Background: a standing operator reads three signal lamps and strikes the emergency stop on the left door of a test cabinet, about 1.17 m above the floor. This part is the panel that carries them.

Requirements, with x from the panel's middle:
- Stop button for a 22 mm hole at x 22. Its guard has a 74 mm foot, and its contacts reach 45 mm behind the panel's face.
- Lamps for 16 mm holes at x -156, -106 and -56, reaching 26 mm behind the face.
- All four stand square to the face, 8 mm above its middle.
- The stop takes a push of 40 N.
- The door leaf behind is 468 mm wide. It has 4.5 mm holes at x ±170, 75 mm above and below the middle, and an opening from x -181 to 57, 70 mm high.
- Panels above and below leave 170 mm of height. Their faces stand 18 mm off the leaf at the top and 48 mm at the bottom, and this one continues that line.
- Yearly need: 200.

The face has to follow its neighbours' slope, 30 mm in 168 mm. That turns lamps and button 10° upward, toward someone standing in front.

The part is a hollow wedge of 1.5 mm DC01, cut by laser, folded and powder coated. Holes of 16.2 and 22.3 mm would give the devices 0.2 to 0.3 mm of play in bare steel. A coat of 0.06 to 0.08 mm on the holes' walls takes 0.12 to 0.16 mm of that, which could leave the lamps 0.04 mm and the stop 0.14 mm. A hole that the laser cuts 0.1 mm too small would then keep a lamp out, and leave the stop only 0.04 mm. The three lamp holes are therefore 16.4 mm and the stop's is 22.5 mm, which leaves 0.14 and 0.24 mm even then. The leaf lies only about 32 mm behind the button, while its contacts need 45 mm. The wedge is therefore open at the back between two 17 mm returns, and the contacts pass on through the leaf's opening.

The push bends the face between top and underside. Counting only a strip as wide as the guard's foot, less the hole, the stress is 40 x 168 / 4 / (51.5 x 1.5² / 6) = 87 N/mm², which this steel bears without a stiffener.

The returns have four 4 mm holes for pressed-in studs, which keeps the face free of screw heads. A pressed-in M4 stud needs about 7.2 mm from its middle to a free edge. Returns of 14 mm would leave only 5 mm: the edge would bulge and the stud hold poorly. The returns are therefore 17 mm, which gives 8 mm.

CAD program (build123d, mm):

```python
"""Switch slat, drawn lying on its back: x runs across and y up the door, both from its middle, and z outward from the leaf's front."""

import math
from build123d import *

SIDES = (-1, 1)
EDGE_BREAK = 0.3  # brushed onto the cut edges that a hand meets, on pieces too large to tumble


def grid(xs, ys):
    return [(x, y) for x in xs for y in ys]


def pair(apart, middle=0):
    return (middle - apart / 2, middle + apart / 2)


def row(count, pitch, middle=0):
    return [middle + (k - (count - 1) / 2) * pitch for k in range(count)]


SHEET = 1.5
SLAT_W = 468
SLAT_H = 168
SLAT_TOP, SLAT_FOOT = 18, 48
SLAT_RETURN, SLAT_R = 17, 1  # the return's free edge lies 8 from the studs' middles
SLAT_TILT = math.degrees(math.atan2(SLAT_FOOT - SLAT_TOP, SLAT_H))
STUD_XS, STUD_YS = pair(340), pair(SLAT_H - 18)
SWITCH_Y, LAMP_XS, LAMP_HOLE = 8, row(3, 50, -106), 16.4  # this hole and the stop's have room for the coat on their walls
STOP_X = 22
STOP_HOLE = 22.5
FRONT = Rot(90, 0, 0)
SLAT_FACE = Pos(0, 0, (SLAT_TOP + SLAT_FOOT) / 2) * Rot(-SLAT_TILT, 0, 0)
HERE, MIDDLE = Location(), [(0, 0)]
STANDING, CUT = (Align.CENTER, Align.CENTER, Align.MIN), Mode.SUBTRACT


def span(size):
    return sorted(size) if isinstance(size, (tuple, list)) else pair(size)


def block(x, y, z, at=MIDDLE, on=HERE, mode=Mode.ADD):
    (x0, x1), (y0, y1), (z0, z1) = span(x), span(y), span(z)
    with Locations(*[on * Pos(u + x0, v + y0, z0) for u, v in at]):
        Box(x1 - x0, y1 - y0, z1 - z0, align=Align.MIN, mode=mode)


def boss(d, z, at=MIDDLE, on=HERE, mode=Mode.ADD):
    z0, z1 = span(z)
    with Locations(*[on * Pos(u, v, z0) for u, v in at]):
        Cylinder(d / 2, z1 - z0, align=STANDING, mode=mode)


def holes(d, z, at=MIDDLE, on=HERE):
    boss(d, z, at, on, CUT)


def prism(points, plane, z, mode=Mode.ADD):
    z0, z1 = span(z)
    with BuildSketch(plane.offset(z0)) as outline:
        Polygon(*points, align=None)
    extrude(outline.sketch, z1 - z0, dir=plane.z_dir, mode=mode)


def folded(points, t, plane, z, radius=None):
    """Sheet that lies to the left of a line of corners, bent at each with the given inside radius."""
    radius, (z0, z1) = radius or t, span(z)
    line = [Vector(p) for p in points]
    normals = [Vector(a.Y - b.Y, b.X - a.X).normalized() for a, b in zip(line, line[1:])]
    turns = list(zip([normals[0], *normals], [*normals, normals[-1]]))
    other = [p + (m + n) * (t / (1 + m.dot(n))) for p, (m, n) in zip(line, turns)]
    with BuildSketch(plane.offset(z0)) as section:
        Polygon(*[(p.X, p.Y) for p in line + other[::-1]], align=None)
        for p, q, (m, n) in list(zip(line, other, turns))[1:-1]:
            for corner, r in zip((p, q) if m.cross(n).Z > 0 else (q, p), (radius + t, radius)):
                fillet(section.vertices().sort_by_distance(corner)[0], r)
    extrude(section.sketch, z1 - z0, dir=plane.z_dir)


def channel(across, t, lip):
    """Corners of a panel with its face on z = 0 and both edges folded to z = lip."""
    a = across / 2
    return [(-a, lip), (-a, -t), (a, -t), (a, lip)] if lip > 0 else [(a, lip), (a, 0), (-a, 0), (-a, lip)]


def break_edges(cut_edges, brushed):
    """A piece that is not yet brushed has the square edges that laser and saw leave."""
    if brushed:
        chamfer(cut_edges, EDGE_BREAK)


def slat_depth(y, under=0):
    """How far the sloping face, or a plane that far under it, stands off the leaf."""
    tilt = math.radians(SLAT_TILT)
    return (SLAT_TOP + SLAT_FOOT) / 2 - y * math.tan(tilt) - under / math.cos(tilt)


def slat_shell(brushed):
    """A hollow wedge: face, top, underside, two returns that take the studs, and two end walls."""
    h, bend = SLAT_H / 2, SHEET + SLAT_R
    folded([(h - SLAT_RETURN, 0), (h, 0), (h, SLAT_TOP), (-h, SLAT_FOOT), (-h, 0), (SLAT_RETURN - h, 0)], SHEET, Plane.YZ, SLAT_W - 2 * SHEET - 1, SLAT_R)
    block(2 * bend, 2 * SLAT_H, (-bend - 1, 1), grid(pair(SLAT_W), [0]), SLAT_FACE, CUT)  # corner reliefs
    folded(channel(SLAT_W, SHEET, -2 * bend), SHEET, Plane(SLAT_FACE * FRONT), SLAT_H - 4, SLAT_R)
    for side in SIDES:
        wall = [(-h, 0.3), (h, 0.3), (h, slat_depth(h, bend + 1)), (-h, slat_depth(-h, bend + 1))]
        prism(wall, Plane.YZ, (side * SLAT_W / 2, side * (SLAT_W / 2 - SHEET)))
    ends = faces().filter_by(Axis.X).sort_by(Axis.X)
    break_edges([edge for end in (ends[0], ends[-1]) for axis in (Axis.Y, Axis.Z) for edge in end.edges().filter_by(axis)], brushed)
    holes(4, (0, SHEET), grid(STUD_XS, STUD_YS))


brushed = True

with BuildPart() as slat:
    slat_shell(brushed)
    holes(LAMP_HOLE, (-SHEET, 0), grid(LAMP_XS, [SWITCH_Y]), SLAT_FACE)
    holes(STOP_HOLE, (-SHEET, 0), [(STOP_X, SWITCH_Y)], SLAT_FACE)  # 22 mm hole

result = slat.part
```
